- Anchors one of four wall brackets to the back of a steel cabinet that may weigh 130 kg.
- The bracket, 4 mm thick, lies outside the 1.5 mm back wall. An M8 × 16 bolt holds it from outside, through a 9 mm hole in the wall. This part sits inside, over that hole.
- Brackets are fitted or turned on site when the cabinet is already full, so nobody can reach the inside.
- The wall must stay tight to IP54, even with the bolt removed.
- Room inside: a mounting plate stands 20 mm from the wall. The nearest spacer begins 26 mm from the bolt's axis.
- Load: if only the two upper brackets carry, each takes 130 × 9.81 / 2 = 638 N down the wall.
- The cabinet is powder coated after welding.
- 2,400 a year.

The 1.5 mm wall would hold little more than one turn of an M8 thread, and a loose nut behind it couldn't be reached. A welded boss gives the bolt a proper thread and, being blind, closes the hole in the wall.

- **Length 19 mm:** this uses the 20 mm behind the mounting plate and leaves 1 mm clear.
- **Thread:** the bolt passes 5.5 mm of bracket and wall and enters the boss by 10.5 mm. The M8 thread is 12.5 mm deep, so the bolt clamps before it bottoms. The drill goes to 15 mm, and beyond its point about 2 mm of solid steel closes the end.
- **Diameter 30 mm:** it covers the 9 mm hole with a rim of 10.5 mm. The weld all round is 94 mm long, so the 638 N down the wall spreads to about 7 N per millimetre of thin sheet.

S235 welds well to the wall. The boss is faced, drilled, tapped and parted off from bright bar in one turning set-up. Its thread lies open through the hole in the wall, so it must be plugged while the cabinet is powder coated; powder in the thread would jam the bolt.

CAD program (CadQuery, mm):

```python
"""Bracket boss. Welded all round to the inside of the back wall."""

import cadquery as cq

HANGER_BOSS_D, HANGER_BOSS_L, HANGER_THREAD, HANGER_DRILL = 30, 19, 12.5, 15  # blind, so the brackets are turned from outside and the wall stays tight
DRILL_POINT = 0.3  # of its diameter, at 118 degrees

core = 6.8
drill = (
    cq.Workplane("XZ")
    .polyline([
        (0, 0),
        (core / 2, 0),
        (core / 2, HANGER_DRILL),
        (0, HANGER_DRILL + DRILL_POINT * core),
    ])
    .close()
    .revolve(360, (0, 0), (0, 1))
)
boss = (
    cq.Workplane("XY")
    .circle(HANGER_BOSS_D / 2)
    .extrude(HANGER_BOSS_L)
    .cut(cq.Workplane("XY").circle(4).extrude(HANGER_THREAD))  # tapped M8
    .cut(drill)
)

result = boss
```
